This part joins the motor rotor to the propeller in a small boat thruster and turns at 4,500 rpm, with 1.7 N m rated, 2.4 N m peak, and a thrust of 140 N ahead or 80 N astern. Measured from its front end, it carries a 608 bearing (8 mm bore) at 0 to 7 mm, a bonded rotor of 10 mm bore at 14 to 54, a second 608 at 98 to 105 that takes the thrust and is kept on from behind by a DIN 471 ring for 8 mm, two 8 mm lip seals at 113 to 123, and a propeller of 8 mm bore at 127 to 157, driven by a 3 mm cross pin at 130. A washer, an M6 nut and a capped M6 anode, whose thread bottoms at 175 mm, follow in salt water; rotor and front bearing go on from the front, everything else from the rear, and 2,000 are needed a year.

Salt water reaches everything behind the seals, so I choose 316 stainless, turned, ground between centres and passivated. The diameters step up from both ends to a 12 mm body between rotor and rear bearing, so the rotor and both bearings slide on from their own sides and stop at shoulders.

The bearing seats are ground to 8.006 mm for a light press. The seal track and propeller seat are 7.96 mm, so the rear bearing passes over them freely. The rotor seat is 9.96 mm, which leaves room for adhesive.

Thrust ahead reaches the bearing through the retaining ring. Its groove, 7.6 mm across, offers 4.4 mm², so 140 N is 32 MPa. Thrust astern goes into the body's shoulder. The weakest section in torsion is the reamed 3 mm pin hole: 2.4 N m gives about 35 MPa there, before stress concentration.

The M6 thread begins with a relief 4.6 mm across and 2 mm wide. The shaft ends at 173 mm, 2 mm short of the anode's thread bottom.

The part in FreeCAD (millimetres):

```python
"""Shaft. Z is its axis and runs to the rear; the front end lies at z = 26, so each z here is 26 more than the distance from that end."""

import FreeCAD as App
import Part
from FreeCAD import Vector

EDGE = 0.5
STACK_Z = 40
STACK_L = 40
BEARING_BORE = 8
BEARING_W = 7
FRONT_BEARING = 26
REAR_BEARING = 124
SHAFT_CLIP = (7.6, 0.8)
CLIP_PLAY = 0.1
ROTOR_SEAT, SHAFT_BODY, SHAFT_PLAY, SEAT_GRIP, SHAFT_END, THREAD_D = 10, 12, 0.04, 0.006, 199, 6  # bearing seats k5
HUB_END = 183
PIN_Z = 156
PIN_D = 3
THREAD_Z = HUB_END - 2
RELIEF = (4.6, 2)


def turned(corners):
    """A body of revolution about Z through corners (r, z)."""
    points = [Vector(r, 0, z) for r, z in corners]
    face = Part.Face(Part.makePolygon(points + points[:1]))
    return face.revolve(Vector(0, 0, 0), Vector(0, 0, 1), 360)


def shaft_profiles():
    """From the front end to the body, and from the rear end to the body."""
    seat, rotor, track = (BEARING_BORE + SEAT_GRIP) / 2, (ROTOR_SEAT - SHAFT_PLAY) / 2, (BEARING_BORE - SHAFT_PLAY) / 2
    body, step, end, thread = SHAFT_BODY / 2, FRONT_BEARING + BEARING_W, REAR_BEARING + BEARING_W, THREAD_D / 2
    clip_root, clip_end = SHAFT_CLIP[0] / 2, end + SHAFT_CLIP[1] + CLIP_PLAY
    relief_root, relief_end = RELIEF[0] / 2, THREAD_Z + RELIEF[1]
    front = [(seat - EDGE, FRONT_BEARING), (seat, FRONT_BEARING + EDGE), (seat, step), (rotor - 0.3, step), (rotor, step + 0.3),
             (rotor, STACK_Z + STACK_L), (body, STACK_Z + STACK_L)]
    rear = [(thread - 0.7, SHAFT_END), (thread, SHAFT_END - 0.7), (thread, relief_end), (relief_root, relief_end), (relief_root, THREAD_Z),
            (track - EDGE, THREAD_Z), (track, THREAD_Z - 3 * EDGE), (track, clip_end), (clip_root, clip_end), (clip_root, end),
            (seat, end), (seat, REAR_BEARING), (body, REAR_BEARING)]
    return front, rear


front, rear = shaft_profiles()
shaft = turned([(0, FRONT_BEARING), *front, *rear[::-1], (0, SHAFT_END)])
pin_hole = Part.makeCylinder(PIN_D / 2, SHAFT_BODY, Vector(0, -SHAFT_BODY / 2, PIN_Z), Vector(0, 1, 0))

result = shaft.cut(pin_hole)
Part.show(result)
```
